Under the rear ends of a hand-operated floor cutter's two side rails, something has to stand on the customer's finished floor.

- Each rail ends in a flat aluminium sole, 15 mm wide and 2.5 mm thick, with a free outer edge. Its underside must sit 3 mm above the ground, level with the feet at the tool's front.
- The tool pivots over these points when the user leans on the lever, so up to 750 N rests on one of them.
- It must not mark or slide on laminate, and it must not creep inward under the rail when the tool is dragged sideways.
- Damp, dust, and heat in a parked van.
- The same piece has to fit the left and the right rail. 8,000 a year.

Grip without marks calls for rubber. EPDM stands damp and heat, and a small compression mould suits the shape. The compound must be a non-marking grade, since ordinary black rubber can scuff a floor.

The pad is a plain block, 38 x 17 mm and 3 mm thick under the sole, which sets the height. Along one long side a lip, 2 mm wide and 2.5 mm high, stands up against the sole's outer edge and ends flush with its upper face. The lip places the pad for gluing. When the tool is dragged sideways, the floor pushes the leading rail's pad inward, and there the lip takes the push together with the glue. The other pad is pushed outward, away from its sole's edge, and the glue alone holds it in shear.

The sole covers 38 x 15 mm of it, so 750 N makes 1.3 MPa, a modest pressure for solid rubber.

The pad is symmetrical along its length. Turned round, it fits the opposite rail, and one mould serves both sides. The corners are rounded 1.5 mm.

The part in CadQuery (millimetres):

```python
"""Rear pad. The rail's edge lies along x, on the pad's top face at z = 0."""

import cadquery as cq

RAIL_Z = 3
SOLE_T = 2.5
PAD_L, PAD_W, PAD_LIP = 38, 17, 2

part = (
    cq.Workplane("XY", origin=(0, PAD_LIP - PAD_W / 2, -RAIL_Z))
    .rect(PAD_L, PAD_W)
    .extrude(RAIL_Z + SOLE_T)
    .edges("|Z")
    .fillet(1.5)
)
part = part.cut(
    cq.Workplane("XY", origin=(0, -PAD_W, 0))
    .box(PAD_L, PAD_W, SOLE_T, centered=(True, False, False))
)

result = part
```
